Needed 300 times a year, this part closes the 98 mm opening in the side of a welding robot's arm at the elbow, through which the joint's screws are reached. It sits on a flat milled face 132 mm across, concentric with the opening, with six M5 threads on a 114 mm circle. It carries no load but must keep out dust and splashes to IP54, survive spatter, come off for service, and weigh little, since it travels with the arm.

With no load to carry, a flat disc is enough. At 128 mm across it stays inside the milled face and overlaps the opening by 15 mm all round. That land takes a bead of sealant, and the screws run through its middle, 7 mm from the edge of the disc and 8 mm from the opening.

Spatter rules out a plastic cap. In 6061 aluminium, 3 mm thick, the disc weighs about 100 g, a third of the same disc in steel, and is stiff enough to press the sealant between six screws.

A laser cuts outline and 5.5 mm holes together. Tumbling then takes off the sharp edges, so that the powder coat covers them.

CAD program (CadQuery, mm):

```python
"""Elbow cap."""

import cadquery as cq

CLEARANCE = {3: 3.4, 4: 4.5, 5: 5.5, 6: 6.6, 8: 9, 10: 11, 12: 13.5, 16: 18}  # ISO 273

CAP_T = 3
cap = 128
m, pcd, count = 5, 114, 6

result = (
    cq.Workplane("XY")
    .circle(cap / 2)
    .extrude(CAP_T)
    .faces(">Z")
    .workplane()
    .polarArray(pcd / 2, 0, 360, count)
    .hole(CLEARANCE[m])
)
```
